- Holds a heat detector behind its lens on a robot's front plate, and keeps stray warmth from the side out. 12 a year.
- Datum: the plate's front face, on the lens's axis.
- The plate is 4 mm PVC with a 25 mm bore.
- Lens: 30 mm in diameter, 0.5 mm thick. A flat rim with a 25.5 mm opening is bonded over it.
- Detector: a can of 8.2 mm, 4.5 mm long, with a 9.2 mm flange at its back and a 12 mm board behind that. For focus its front must be 13 mm behind the lens's back.
- The robot's base runs on ahead of the plate, 15.4 mm below the axis.
- Indoor use; no load but handling.

Everything but one flat is round, so the holder is turned from PVC bar, which is opaque to heat rays and bonds to the PVC plate with solvent cement.

The 30 mm lens can't pass the 25 mm bore, so it sits ahead of the plate, in a recess at the front of a 35.6 mm flange. A 24.9 mm spigot centres the part in the plate, and the flange's 30 mm shoulder sets its depth.

Inside, the bore narrows from 25.5 mm behind the lens to 8.3 mm at the detector, following the light. The can pushes in from behind until its flange meets the end of the tube, 15 mm behind the datum. That puts its front 13 mm behind the lens.

The flange would foul the base, so its underside is milled flat 15.2 mm below the axis, 0.2 mm clear. Only 0.1 mm of wall is left under the lens there; the bonded rim covers it.

CAD program (CadQuery, mm):

```python
"""Lens cone. Holds the pyroelectric detector at the lens's focus; its shoulder lies on z = 0."""

import cadquery as cq

PLATE_T = 4
LENS_Z = 15.4
LENS_D = 30
LENS_T = 0.5
RIM_BORE = 25.5
LENS_FLAT = LENS_Z - 0.2  # cone and rim are cut flat to clear the base
CONE_D, CONE_OUT, CONE_LAND, CONE_SHOULDER_D = 35.6, 3, 0.8, 30
CONE_SPIGOT_D, CONE_PLAY, CONE_NECK_D, CONE_TUBE_D, CONE_THROAT, CONE_BACK = 25, 0.1, 21, 12, 11, 15
CAN_D = 8.2
CAN_PLAY = 0.1

CONE_OUTSIDE = [(CONE_TUBE_D / 2, -CONE_BACK), (CONE_TUBE_D / 2, -CONE_THROAT), (CONE_NECK_D / 2, -PLATE_T), ((CONE_SPIGOT_D - CONE_PLAY) / 2 - 0.4, -PLATE_T + 0.4),
                ((CONE_SPIGOT_D - CONE_PLAY) / 2, -PLATE_T + 0.8), ((CONE_SPIGOT_D - CONE_PLAY) / 2, 0), (CONE_SHOULDER_D / 2, 0), (CONE_D / 2, CONE_OUT - CONE_LAND), (CONE_D / 2, CONE_OUT)]
CONE_INSIDE = [((LENS_D + 0.2) / 2, CONE_OUT), ((LENS_D + 0.2) / 2, CONE_OUT - LENS_T), (RIM_BORE / 2, CONE_OUT - LENS_T), ((CAN_D + CAN_PLAY) / 2, -CONE_THROAT + 0.5), ((CAN_D + CAN_PLAY) / 2, -CONE_BACK)]

cone = (
    cq.Workplane("XZ")
    .polyline(CONE_OUTSIDE + CONE_INSIDE)
    .close()
    .revolve(360, (0, 0, 0), (0, 1, 0))
)
flat = (
    cq.Workplane("XY", origin=(0, -CONE_D, 0))
    .box(CONE_D, CONE_D - LENS_FLAT, 2 * CONE_D, centered=(True, False, True))
)

result = cone.cut(flat)
```
